- Forms the cylinder and spring housing of an air-operated vent valve.
- Datum: the rim of the base that it stands on, 41 mm across. Heights run away from the base, with the valve shut.
- Base: a pilot of 28.95 mm, 1 mm high. On top of it lies an O-ring 23 x 1.5, to be squeezed 20%.
- Screws: two M2.5 from below, reaching 7.7 mm, on a 34 mm circle at 70° and 250° from the air inlet. They carry 160 N each.
- Piston: 21.9 mm across, from 1.5 to 5.5 mm. It must stop after 1.2 mm of lift. Its O-ring stands 22.4 mm across before the cap is lowered over it, and seals in a 22 mm bore.
- Spring: 12 mm outside, 1.4 mm wire, on top of the piston. It is 10.1 mm long when shut, and pushes with 52 N.
- Air at 4 to 6 bar under the piston; the room above it must breathe.
- Dry surroundings, 15 to 35 °C; 300 a year.

The cap's inside is a stack of steps on one axis, each set by a part that it holds. It is turned from 6061, since no resist reaches it.

From the rim up, a 29 mm recess locates on the base. A 26 mm rebate, 1.2 mm high, squeezes the 1.5 mm O-ring by 20%. The 22 mm bore opens to 22.6 mm at its mouth, so that the piston's seal isn't cut as the cap goes on. The bore ends at 6.7 mm, in the ledge that stops the piston after 1.2 mm.

A 13 mm pocket takes the spring and ends at 15.6 mm, which gives the spring its 10.1 mm. The roof over it is 1 mm thick, under a shallow recess in the top. The spring bears 1.2 mm from the pocket's wall: 6 x 52 / (π x 13) x 1.2 / 1² = 9 MPa with the valve shut, low for 6061-T6.

A 2 mm breather enters the pocket 9 mm up. That is above the ledge, so the piston can't cover it.

CAD program (CadQuery, mm):

```python
"""Actuator cap."""

from math import radians, tan
import cadquery as cq

COARSE = {2.5: 0.45, 3: 0.5, 4: 0.7, 5: 0.8}
STEM_LIFT = 1.2
ACT_D = 41
ACT_CAP_L = 17
ACT_ROUND = 6
ACT_PANEL_D = 26
ACT_PANEL = 0.4
ACT_SCREWS = 34
ACT_BORE = 22
ACT_GAP = 0.5
ACT_PISTON_T = 4
ACT_POCKET = 15.6
ACT_PILOT = 29
ACT_PILOT_H = 1
ACT_SPRING = 12
ACT_TAP = 9
ACT_SEAL = 26
ACT_SEAL_H = 1.2
AIR_HOLE = 2
BREATHER_Z = 9
LEAD_IN = 0.6
ACT_BORE_L = ACT_PILOT_H + ACT_GAP + ACT_PISTON_T + STEM_LIFT


def tapped(d, depth, pitch=None):
    """A tapped hole with its drill point, up from the origin."""
    pitch = pitch or COARSE[d]
    drill_r = (d - pitch) / 2
    drill_depth = depth + 2 * pitch
    return (
        cq.Workplane("XZ")
        .polyline([
            (0, 0),
            (d / 2, 0),
            (d / 2, depth),
            (drill_r, depth),
            (drill_r, drill_depth),
            (0, drill_depth + drill_r / tan(radians(59))),
        ])
        .close()
        .revolve(360, (0, 0), (0, 1))
    )


body = (
    cq.Workplane("XY")
    .circle(ACT_D / 2)
    .extrude(ACT_CAP_L)
    .faces(">Z").edges().fillet(ACT_ROUND)
    .faces("<Z").edges().chamfer(0.3)
    .faces(">Z").workplane()
    .circle(ACT_PANEL_D / 2)
    .cutBlind(-ACT_PANEL)
)

# pilot, seal seat, lead-in, piston bore and spring pocket
seal_top = ACT_PILOT_H + ACT_SEAL_H
cavity = (
    cq.Workplane("XZ")
    .polyline([
        (0, 0),
        (ACT_PILOT / 2, 0),
        (ACT_PILOT / 2, ACT_PILOT_H),
        (ACT_SEAL / 2, ACT_PILOT_H),
        (ACT_SEAL / 2, seal_top),
        ((ACT_BORE + LEAD_IN) / 2, seal_top),
        (ACT_BORE / 2, seal_top + LEAD_IN),
        (ACT_BORE / 2, ACT_BORE_L),
        ((ACT_SPRING + 1) / 2, ACT_BORE_L),
        ((ACT_SPRING + 1) / 2, ACT_POCKET),
        (0, ACT_POCKET),
    ])
    .close()
    .revolve(360, (0, 0), (0, 1))
)

screw_hole = tapped(2.5, ACT_TAP).val()
screw_holes = (
    cq.Workplane("XY")
    .polarArray(ACT_SCREWS / 2, 70, 360, 2)
    .eachpoint(lambda loc: screw_hole.moved(loc), True)
)

# vents the spring room
breather = (
    cq.Workplane("YZ", origin=(0, 0, BREATHER_Z))
    .circle(AIR_HOLE / 2)
    .extrude(ACT_D)
)

result = body.cut(cavity).cut(screw_holes).cut(breather)
```
